Needed: 100,000 small front wheels a year for a toy jet that rolls at about 0.2 m/s over tables and smooth paving. The wheel runs free, is not steered, and carries up to a third of the toy's 42 g, plus the odd push from a hand.

It sits in a springy fork, with its axis 4.6 mm above the floor. Measured from the fork's middle plane, the cheeks' inner faces are 1.58 mm away at the axis and 1.53 mm at 4.6 mm above it. Each cheek is 1.6 mm thick and has a 2.2 mm hole on the axis.

A ramped channel, 2 mm wide, leads up to each hole. It starts 2.7 mm from the middle plane at the cheek's foot and closes to 2.0 mm just below the hole. A child snaps the wheel in from below without tools, and there should be no loose axle to lose.

With no loose axle allowed, the wheel carries its own: a plain ABS disc with a stub on each side, moulded in one piece.

The axis height sets the diameter at 9.2 mm. The disc is 2.8 mm wide, which leaves at least 0.13 mm to each cheek where the fork is narrowest. Its edges are rounded to 0.5 mm.

The stubs are 1.9 mm across, so they pass the 2 mm channels and run loosely in the 2.2 mm holes. Each is 1.3 mm long, which puts its end 2.7 mm from the middle. That just enters the channel's foot, then spreads each cheek by 0.7 mm before it drops into the hole. The same 0.7 mm keeps it there. The ends have only a 0.1 mm chamfer, since a larger one would eat into that catch.

The mould parts in the disc's middle, and the gate is on a stub's end, so the tread stays free of a gate mark.

CAD program (build123d, mm):

```python
"""Nose wheel."""

from build123d import *

NOSE_WHEEL_D = 9.2
NOSE_WHEEL_W = 2.8
STUB_D = 1.9
STUB_LENGTH = 1.3
STUB_EDGE = 0.1

with BuildPart() as wheel:
    Cylinder(NOSE_WHEEL_D / 2, NOSE_WHEEL_W)
    fillet(wheel.edges().filter_by(GeomType.CIRCLE), 0.5)
    Cylinder(STUB_D / 2, NOSE_WHEEL_W + 2 * STUB_LENGTH)
    ends = wheel.edges().filter_by(GeomType.CIRCLE).sort_by(Axis.Z)
    chamfer([ends[0], ends[-1]], STUB_EDGE)

result = wheel.part
```
